A level plate inside a soccer robot carries its electronics and ball gear. Positions are x/y in mm from the robot's centre; the front is −y.

- Posts below, M6: ±146/−196, ±200.7/0.4, ±100.7/173.6
- Deck spacers above, M6: ±151.5/−170.6, ±197.9/−77.3, ±88.7/194.4
- Threaded neighbours, M5: ±105.8/−128.2, ±117.1/−116.9, ±205.9/−93.4, ±183.9/−131.6, ±22/225, ±15/−78.3, ±48/−108
- Units without threads, M4: −70/89, 74/89, −136/−40, −56/−40
- The same, M3: ±126/20, ±126/84, ±32/196, ±175/−12.5, ±175/−59.5, 152/39, 152/−47, 28.5/−81.5, 149.5/−81.5, 28.5/5.5, 149.5/5.5
- Cable grommets, 26 mm: ±118/112, −56/196, −8/−20, ±170/−84
- Clear front bay: |x| < 68 ahead of y = −119, widening at 45° to |x| = 133
- Skirts' inner faces: 241 mm out at −30°, 90° and 210°; 184 mm at 30° and 150°; 209.8 mm at 8° and 172° (the corner skirts' rear flanges); 228 mm at −90°
- When carried, 300 N passes from spacers to posts, doubled by jerks
- Six a year

The spacers do not stand over the posts, so the plate bends whenever the robot is lifted. The worst pair is 78 mm apart. With 600 N shared by six spacers, that is 100 N x 78 mm = 7.8 N m. A 60 mm wide strip of 4 mm plate sees about 49 MPa, well under the 275 MPa yield of 6061.

Four millimetres also gives an M4 screw more than five threads. The small units therefore screw straight into the plate and need no nuts underneath. Where the neighbour has its own thread, the hole is plain: 5.5 mm for M5 and 6.6 mm for M6.

Everything is a profile or a through hole, so one laser cut and a round of tapping make it. The outline stops 3 mm short of the corner skirts. The front bay follows the clear space and has rounded corners.

The part in build123d (millimetres):

```python
"""Shelf."""

from math import cos, radians, sin
from build123d import *

CLEAR = {3: 3.4, 4: 4.5, 5: 5.5, 6: 6.6}  # ISO 273 medium
SHELF_Z, SHELF_T = 191, 4
SHELF_TOP = SHELF_Z + SHELF_T
WHEEL_ANGLES, SIDE_ANGLE = (-30, 210, 90), 30
CORNER = 243
SIDE = 186
FRONT_POST = (146, -196)
SIDE_POST_M = 174
SIDE_POST_S = 100
CORNER_SPACERS, REAR_SPACER_S = ((216.5, -72), (210, 32)), 124
GROMMET_HOLE = 26
SHELF_WAYS = ((118, 112), (-118, 112), (-56, 196), (-8, -20), (170, -84), (-170, -84))
PANEL_END = 33
RETURN_ANGLE = 38
OUTER_N = 233
STAY = 16
STAY_SCREW_T = 22
DRIBBLER_AT = (48, -210, 207)
LEVER_L = 70
LEVER_REST = 22.5
LEVER_PLAN = 45
ARM_T = 8
ARM_H = 13
BRACKET_SCREWS = (-34, -50)
ANCHOR_T = 4
GUIDE_X = 48
GUIDE_Y = -108
LIFT_T = 17.5
LIFT_Y = -87
LIFT_SCREW_X = 15
BOX_Y = 87
BOX_SCREWS = ((-70, 2), (74, 2))
POWER_BOARD = (130, 96)
POWER_BOARD_AT = (89, -38)
BOARD_INSET = 4.5
STANDOFF = 7
DRIVE_AMP = (72, 46, 30)
SMALL_AMP = (55, 36, 16)
SHUNT = (94, 41, 35)
FIELDBUS_AT = (-96, -40)


def turned(angle, x, y):
    return x * cos(radians(angle)) - y * sin(radians(angle)), x * sin(radians(angle)) + y * cos(radians(angle))


def meet(angle_a, a, angle_b, b):
    """Where two lines in plan cross; each is given by the angle of its normal and its distance from the centre."""
    p, q = radians(angle_a), radians(angle_b)
    return (a * sin(q) - b * sin(p)) / sin(q - p), (b * cos(p) - a * cos(q)) / sin(q - p)


def place(origin, z_dir, x_dir=None):
    return Location(Plane(origin, x_dir=x_dir, z_dir=z_dir))


def other_side(spot):
    plane, flip = Plane(spot), lambda v: (-v.X, v.Y, v.Z)
    return place(flip(plane.origin), flip(plane.z_dir), flip(plane.x_dir))


def pair(*spots):
    """The places at +x, then their images at -x, for pieces that are symmetric about their own XZ plane."""
    return [*spots, *map(other_side, spots)]


def on(frames, points, z=0, turn=Rot(0, 0, 0)):
    """Places at these points in each frame."""
    return [f * Pos(x, y, z) * turn for f in (frames if isinstance(frames, list) else [frames]) for x, y in points]


def corners_of(x, y):
    return [(i * x, j * y) for i in (-1, 1) for j in (-1, 1)]


def plan(spots):
    return [(s.position.X, s.position.Y) for s in spots]


HERE, OVER = Location(), Rot(180, 0, 0)
RIGHT, REAR = WHEEL_ANGLES[0], WHEEL_ANGLES[2]
WHEEL_WAYS = [Rot(0, 0, a) for a in WHEEL_ANGLES]
FLANK_ANGLE = RIGHT + RETURN_ANGLE  # the corner panel's rear flange
FLANK, FLANK_FOLD = turned(-RETURN_ANGLE, CORNER, PANEL_END)
SIDE_POSTS = pair(*[Rot(0, 0, SIDE_ANGLE) * Pos(SIDE_POST_M, s, 0) for s in (-SIDE_POST_S, SIDE_POST_S)])
FRONT_POSTS = pair(Pos(*FRONT_POST, 0))
POST_XY = plan(FRONT_POSTS + SIDE_POSTS)
SPACER_XY = plan(pair(*on(WHEEL_WAYS[0], CORNER_SPACERS), Rot(0, 0, SIDE_ANGLE) * Pos(SIDE_POST_M, REAR_SPACER_S, 0)))
STAY_Z = SHELF_Z - STAY / 2
STAYS, STAY_HOLES = on(WHEEL_WAYS, [(OUTER_N - STAY / 2, 0)], STAY_Z), [(0, i * STAY_SCREW_T) for i in (-1, 1)]
STAY_SCREWS = on(STAYS, STAY_HOLES, STAY / 2 + SHELF_T)
TO_BALL = Vector(-cos(radians(LEVER_PLAN)), -sin(radians(LEVER_PLAN)), 0)
INWARD = TO_BALL.cross(Vector(0, 0, 1))
HINGE_AT = Vector(DRIBBLER_AT) - (TO_BALL * cos(radians(LEVER_REST)) + Vector(0, 0, sin(radians(LEVER_REST)))) * LEVER_L
HINGE = place(HINGE_AT + INWARD * (ARM_H + ARM_T / 2), INWARD, TO_BALL)
BRACKET_TOP = SHELF_Z - HINGE_AT.Z
ANCHOR_TOP = BRACKET_TOP + SHELF_T + ANCHOR_T
LEVER_BUFFER = HINGE * Pos(0, ANCHOR_TOP, 0) * Rot(-90, 0, 0)
BRACKET_SCREWS_AT = pair(*on(LEVER_BUFFER, [(u, 0) for u in BRACKET_SCREWS]))
GUIDE_XY = [(GUIDE_X, GUIDE_Y), (-GUIDE_X, GUIDE_Y)]
LIFT_SCREWS = on(HERE, [(i * LIFT_SCREW_X, LIFT_Y + LIFT_T / 2) for i in (-1, 1)], SHELF_Z, OVER)
BOX_AT = Pos(0, BOX_Y, SHELF_TOP)
board_holes = lambda size: corners_of(size[0] / 2 - BOARD_INSET, size[1] / 2 - BOARD_INSET)
end_holes = lambda size: [(i * (size[0] / 2 - 4), 0) for i in (-1, 1)]
POWER_PCB = Pos(*POWER_BOARD_AT, SHELF_TOP + STANDOFF)
DRIVE_AMPS = [*pair(Pos(126, 52, SHELF_TOP) * Rot(0, 0, 90)), Pos(0, 196, SHELF_TOP)]
SMALL_AMPS = pair(Pos(175, -36, SHELF_TOP) * Rot(0, 0, 90))
SHUNT_AT = Pos(152, -4, SHELF_Z) * Rot(0, 0, -90) * OVER
RAIL = Pos(*FIELDBUS_AT, SHELF_TOP)
AMP_FLANGE = 3
AMP_SCREWS = on(DRIVE_AMPS, end_holes(DRIVE_AMP), AMP_FLANGE) + on(SMALL_AMPS, end_holes(SMALL_AMP), AMP_FLANGE)
SHUNT_SCREWS = on(SHUNT_AT, end_holes(SHUNT), AMP_FLANGE)
RAIL_HOLES = [(-40, 0), (40, 0)]


def polygon(corners):
    """A face through corners (x, y), or (x, y, radius) where one is rounded."""
    if sum(a[0] * b[1] - b[0] * a[1] for a, b in zip(corners, [*corners[1:], corners[0]])) < 0:
        corners = corners[::-1]
    face = Face(Wire.make_polygon([(c[0], c[1], 0) for c in corners]))
    for x, y, radius in (c for c in corners if len(c) == 3):
        face = face.fillet_2d(radius, [face.vertices().sort_by_distance((x, y, 0))[0]])
    return face


def symmetric(half):
    """The corners of an outline, from those of its half at +x."""
    return [*half, *((-c[0], *c[1:]) for c in reversed(half) if c[0])]


def punch(points, d):
    with Locations(*points):
        Circle(d / 2, mode=Mode.SUBTRACT)


inner, edge = CORNER - 5, SIDE - 5
behind_hinge = lambda h: (HINGE * Pos(-16, 0, h)).position
half = [(behind_hinge(33).X, behind_hinge(33).Y, 5), (behind_hinge(-59).X, behind_hinge(-59).Y, 5), (behind_hinge(-59).X, -207, 3), (*meet(-90, 207, RIGHT, inner), 5),
        (*meet(RIGHT, inner, FLANK_ANGLE, FLANK - 5), 5), (*meet(FLANK_ANGLE, FLANK - 5, SIDE_ANGLE, edge + 2), 5), (*meet(SIDE_ANGLE, edge + 2, REAR, inner), 5)]
with BuildPart() as part:
    with BuildSketch():
        add(polygon(symmetric(half)))
        punch(POST_XY + SPACER_XY, CLEAR[6])
        punch(SHELF_WAYS, GROMMET_HOLE)
        punch(plan(BRACKET_SCREWS_AT + LIFT_SCREWS + STAY_SCREWS) + GUIDE_XY, CLEAR[5])
        punch(plan(on(BOX_AT, BOX_SCREWS) + on(RAIL, RAIL_HOLES)), 4)
        punch(plan(AMP_SCREWS + SHUNT_SCREWS + on(POWER_PCB, board_holes(POWER_BOARD))), 3)
    extrude(amount=SHELF_T)

result = part.part
```
